Design the fluid nozzle of a paint spray gun, 30,000 a year. It delivers paint through a 1.0 mm bore and passes atomising air round itself. Distances run back from its front tip.

- Air cap: 2.4 mm centre hole, flush with the tip; the ring gap left should be about 1.4 mm². Inside, a 140° cone widens from the hole, 1.0 mm back, to 16 mm at 3.5 mm; the cap stays 16 mm wide to 7.5 mm, then has a conical seat growing to 18.5 mm at 10 mm. The nozzle must seal there.
- Gun head: face at 13.5 mm; 16 mm air chamber to 17.5 mm; M9 × 1 thread from there to 28.7 mm; 90° cone seat, 8 mm wide at 30.25 mm, leading to a 5 mm paint bore.
- Gasket on the head's face: 16.2 × 20 × 1.5 mm, squeezed to 1.3 mm.
- Needle: 2.97 mm shank with a 90° sealing cone, 0.9 to 1.9 mm.

Air at 5 bar comes from the chamber and leaves inside the cap's seat. It is unscrewed daily and washed in thinner.

Thinner and the needle's repeated closing call for stainless; 303 turns cleanly. Tip, both cones and spigot must run true, or the ring gap goes lopsided, so they are turned to one axis.

A 2.0 mm tip in the 2.4 mm hole leaves 1.38 mm² and a 0.5 mm wall round the bore. The bore is 2.6 mm long and opens into a 90° countersink, too steep for the needle to wedge. Behind it a 4.5 mm bore gives paint room round the needle.

The flange's front cone, 17 to 20 mm, matches the cap's seat, and its back face at 12.2 mm squeezes the gasket to 1.3 mm. A 15.95 mm spigot centres the nozzle in the head and stops 1.5 mm short of the chamber's floor, so air can spread. Six 1.5 mm holes carry it forward: 10.6 mm², over seven times the ring gap. A 10 mm hexagon fits inside the cap and takes the spanner. The tail's 90° cone seals paint in the head.

The part in CadQuery (millimetres):

```python
"""Nozzle."""

from math import radians, tan
import cadquery as cq

POINT = 118  # twist drill


def tip(d, point=POINT): return d / 2 / tan(radians(point / 2))


TIP_X = -20.5
FACE_X = -7
NOZZLE_THREAD = (9, 1)
CHAMBER_D = 16
NOZZLE_SEAT = 16.75
NOZZLE_CORE = 8
ORIFICE = 1
TIP_D = 2
FLANGE_Z = 8.5
GASKET, GASKET_FITTED = (16.2, 20, 1.5), 1.3  # DIN 7603 A in PTFE: keeps atomising air out of the air cap's horns; the last value is its thickness under the seated nozzle
GASKET_Z, NOZZLE_TAIL = FACE_X - TIP_X - GASKET_FITTED, (7.7, 5.2)
TAIL_Z, NOZZLE_LENGTH = (FACE_X - TIP_X + NOZZLE_SEAT + tip(NOZZLE_CORE - d, 90) for d in NOZZLE_TAIL)
ORIFICE_LENGTH, SEAT_ANGLE, THROAT_D = 2.6, 90, 2.5  # the needle's seat is a cut cone, too steep to wedge
THROAT_Z = ORIFICE_LENGTH + tip(THROAT_D - ORIFICE, SEAT_ANGLE)
BORE_D = 4.5
HEX_Z, HEX_FLATS = 5, 10
HEX_D, HEX_EDGE = 1.16 * HEX_FLATS, 0.09 * HEX_FLATS
AIR_HOLES, AIR_HOLE_CIRCLE, AIR_HOLE = 6, 12.2, (1.5, 8)


def revolved(points):
    """A solid of revolution about z through (diameter, z)."""
    profile = [(0, points[0][1]), *((d / 2, z) for d, z in points), (0, points[-1][1])]
    return cq.Workplane("XZ").polyline(profile).close().revolve(360, (0, 0), (0, 1))


thread_d, pitch = NOZZLE_THREAD
body = revolved([
    (TIP_D, 0), (TIP_D, 1.5),
    (9, HEX_Z),
    # hexagon
    (HEX_D - 2 * HEX_EDGE, HEX_Z), (HEX_D, HEX_Z + HEX_EDGE * tan(radians(30))), (HEX_D, FLANGE_Z),
    # flange
    (17, FLANGE_Z), (GASKET[1], FLANGE_Z + 3), (GASKET[1], GASKET_Z - 0.1), (GASKET[1] - 0.2, GASKET_Z),
    # spigot in the chamber
    (CHAMBER_D - 0.05, GASKET_Z), (CHAMBER_D - 0.05, 15.7), (CHAMBER_D - 0.65, 16),
    (7.5, 16), (7.5, 17.5),
    # thread
    (thread_d - 1.4 * pitch, 17.5), (thread_d, 17.5 + 0.7 * pitch),
    (thread_d, 26.5 - (thread_d - NOZZLE_TAIL[0]) / 2), (NOZZLE_TAIL[0], 26.5),
    # tail
    (NOZZLE_TAIL[0], TAIL_Z), (NOZZLE_TAIL[1], NOZZLE_LENGTH),
])

around_hexagon = (
    cq.Workplane("XY", origin=(0, 0, HEX_Z))
    .circle(HEX_D)
    .polygon(6, HEX_FLATS / tan(radians(60)) * 2)
    .extrude(FLANGE_Z - HEX_Z)
)

bore = revolved([
    (ORIFICE, -1), (ORIFICE, ORIFICE_LENGTH),
    (THROAT_D, THROAT_Z),
    (BORE_D, THROAT_Z + tip(BORE_D - THROAT_D)), (BORE_D, NOZZLE_LENGTH + 1),
])

air_holes = (
    cq.Workplane("XY", origin=(0, 0, FLANGE_Z))
    .polarArray(AIR_HOLE_CIRCLE / 2, 30, 360, AIR_HOLES)
    .circle(AIR_HOLE[0] / 2)
    .extrude(AIR_HOLE[1])
)

result = body.cut(around_hexagon).cut(bore).cut(air_holes)
```
